In a walking manikin this part ties a cross axle, on which both legs or both arms swing, to the spine. From the axle's centre, the spine's flat front face, 30 mm wide, lies 22 mm behind and has M6 threads 25 mm above and below; the axle is 30 mm in diameter, with a 13 mm lead hole facing forward at its middle and two seats for 4 mm dog points on top, 14 mm to each side, and the body shell leaves a width of 58 mm. At the hips, the worse place, each leg weighs up to 8 kg with its boot and one of them can pull 103 N fore or aft, 112 mm from the middle; four blocks are needed a year.

A length of square 6061-T6 bar needs little work: 50 mm stock is milled to 44 mm square, and half that depth is the 22 mm from axle to spine. It is sawn 70 mm long, bored, drilled and tapped.

The bore is 30.1 mm, so the axle slides through, and one mouth is chamfered to lead it in. About 7 mm of metal remains in front and behind. Two M6 threads from the top take dog-point screws, which fix the axle both endwise and in rotation. A 13 mm hole from the front meets the axle's own lead hole.

Two 6.6 mm holes, 50 mm apart, take the screws into the spine. A leg's pull twists the block with 103 × 0.112 = 11.5 N m. Over half the spine's width that is about 770 N, which two tightened M6 screws hold easily.

CAD program (build123d, mm):

```python
"""Axle block."""

import math
from functools import cache
from build123d import *

SPINE_Y = 22
AXLE_D = 30
AXLE_PLAY = 0.1
AXLE_PORT = 13
AXLE_BLOCK, AXLE_BOLT_Z, AXLE_SCREW_X = (44, 2 * SPINE_Y, 70), 25, 14
Y = Vector(0, 1, 0)
Z = Vector(0, 0, 1)
PITCH = {3: 0.5, 4: 0.7, 5: 0.8, 6: 1, 8: 1.25, 10: 1.5, 12: 1.75}  # ISO 261 coarse
TAP_DRILL = {3: 2.5, 4: 3.3, 5: 4.2, 6: 5, 8: 6.8, 10: 8.5, 12: 10.2}


def tan(degrees):
    return math.tan(math.radians(degrees))


def facing(at, z, x=None):
    """A place at a point, with its z axis along z."""
    return Plane(origin=at, z_dir=z, x_dir=x).location


def hole(at, along, d, depth, **finish):
    return dict(at=tuple(at), along=tuple(along), d=d, depth=depth, **finish)


def tapped(at, along, size, length, through=False):
    """A tapped hole; tap and drill run on past the thread that is needed."""
    thread = length + 2 * PITCH[size] * through
    return hole(at, along, TAP_DRILL[size], thread + 2 * PITCH[size] + 0.3 * TAP_DRILL[size], tap=size, tap_depth=thread)


def drill(holes):
    """Drilled holes with their 118 degree point, tapped, reamed or countersunk."""
    for h in holes:
        r, point = h.get("ream", h["d"]) / 2, h["d"] / 2 / tan(59)
        side = [(h["tap"] / 2, 0), (h["tap"] / 2, h["tap_depth"]), (r, h["tap_depth"])] if "tap" in h else [(r, 0)]
        if "countersink" in h:
            side = [(h["countersink"] / 2, 0), (r, h["countersink"] / 2 - r)]
        section = Face(Wire.make_polygon([(u, 0, w) for u, w in [(0, -1), (side[0][0], -1), *side, (r, h["depth"] - point), (0, h["depth"])]]))
        add(facing(h["at"], h["along"]) * Solid.revolve(section, 360, Axis.Z), mode=Mode.SUBTRACT)


AXLE_BLOCK_HOLES = [
    *(hole((0, -AXLE_BLOCK[1] / 2, z), Y, 6.6, AXLE_BLOCK[1] + 4) for z in (-AXLE_BOLT_Z, AXLE_BOLT_Z)),
    hole((0, -AXLE_BLOCK[1] / 2, 0), Y, AXLE_PORT, AXLE_BLOCK[1] / 2),
    *(tapped((x, 0, AXLE_BLOCK[2] / 2), -Z, 6, (AXLE_BLOCK[2] - AXLE_D) / 2, through=True) for x in (-AXLE_SCREW_X, AXLE_SCREW_X)),
]


@cache
def make_axle_block():
    with BuildPart() as holder:
        Box(*AXLE_BLOCK)
        Cylinder((AXLE_D + AXLE_PLAY) / 2, AXLE_BLOCK[0], rotation=(0, 90, 0), mode=Mode.SUBTRACT)
        chamfer(holder.edges().filter_by(GeomType.CIRCLE).group_by(Axis.X)[-1], 0.5)
        drill(AXLE_BLOCK_HOLES)
    return holder.part


result = make_axle_block()
```
